This long wall closes the left of a robot cart's open tray and carries the bracket of an emergency stop on its outer face. From the middle of the wall's foot on the tray floor, the 6 mm floor has slots 48.3 x 6.3 mm at 0 and 189 mm each way; the 6 mm end walls are 76 mm high, have their outer faces at 265 mm, and each brings a tongue 26 mm high, centred 38 mm up, through to this wall's outer face. The stop bracket is 50 mm wide and takes two M4 screws 16 mm each way and 56 mm up, and a palm presses the button with 60 N, 26 mm outside the wall; use is indoors, and two walls are made a year.

A palm on the stop presses 26 + 3 = 29 mm from the middle of the wall's thickness, and bends the wall outward with 60 x 29 = 1,740 N mm, or 1.74 N m. In 6 mm MDF, counting only the 50 mm behind the bracket less its two holes, that is 1,740 / (41 x 6² / 6) = 7.1 MPa, well below the board's strength. No local thickening is needed.

The panel is laser-cut, 530 mm long and 76 mm high, level with the end walls. Three 48 mm tabs go through the floor and end flush with its underside. A notch at each end, 26.3 mm high and 6 mm deep, takes the end wall's tongue, so the glued corner also locks in height. The two 4.5 mm screw holes are laser-cut along with the outline.

The model, in FreeCAD:

```python
"""Tray left side, lying flat as it is cut: the origin is the middle of its foot, y runs up the wall, and z = 0 is its outer face."""

import FreeCAD as App
import Part
from FreeCAD import Vector

M4_CLEAR = 4.5
LEAD_IN = 0.5
THICK = 6
SLOT_PLAY = 0.3
TRAY_L = 530
TRAY_H = 76
TRAY_TAB = 48
SIDE_TAB_PITCH = 189
TRAY_CORNER_TAB = 26
STOP_X = 0
STOP_HOLES = [(x, 20) for x in (-16, 16)]  # along the wall, and down from the rim


def tab(width, length):
    """Hangs from y = 0, with a lead-in at its tip."""
    half = width / 2
    outline = Part.makePolygon([
        Vector(-half, 0, 0),
        Vector(-half, -length + LEAD_IN, 0),
        Vector(-half + LEAD_IN, -length, 0),
        Vector(half - LEAD_IN, -length, 0),
        Vector(half, -length + LEAD_IN, 0),
        Vector(half, 0, 0),
        Vector(-half, 0, 0),
    ])
    return Part.Face(outline)


def make_tray_side():
    wall = Part.makeBox(TRAY_L, TRAY_H, THICK, Vector(-TRAY_L / 2, 0, 0))
    side_tab = tab(TRAY_TAB, THICK).extrude(Vector(0, 0, THICK))
    wall = wall.multiFuse([
        side_tab.translated(Vector(x, 0, 0))
        for x in (-SIDE_TAB_PITCH, 0, SIDE_TAB_PITCH)
    ]).removeSplitter()
    notch = TRAY_CORNER_TAB + SLOT_PLAY
    for x in (-TRAY_L / 2, TRAY_L / 2 - THICK):
        wall = wall.cut(Part.makeBox(THICK, notch, THICK, Vector(x, (TRAY_H - notch) / 2, 0)))
    return wall


wall = make_tray_side()
for x, down in STOP_HOLES:
    wall = wall.cut(Part.makeCylinder(M4_CLEAR / 2, THICK, Vector(STOP_X + x, TRAY_H - down, 0)))

result = wall
Part.show(result)
```
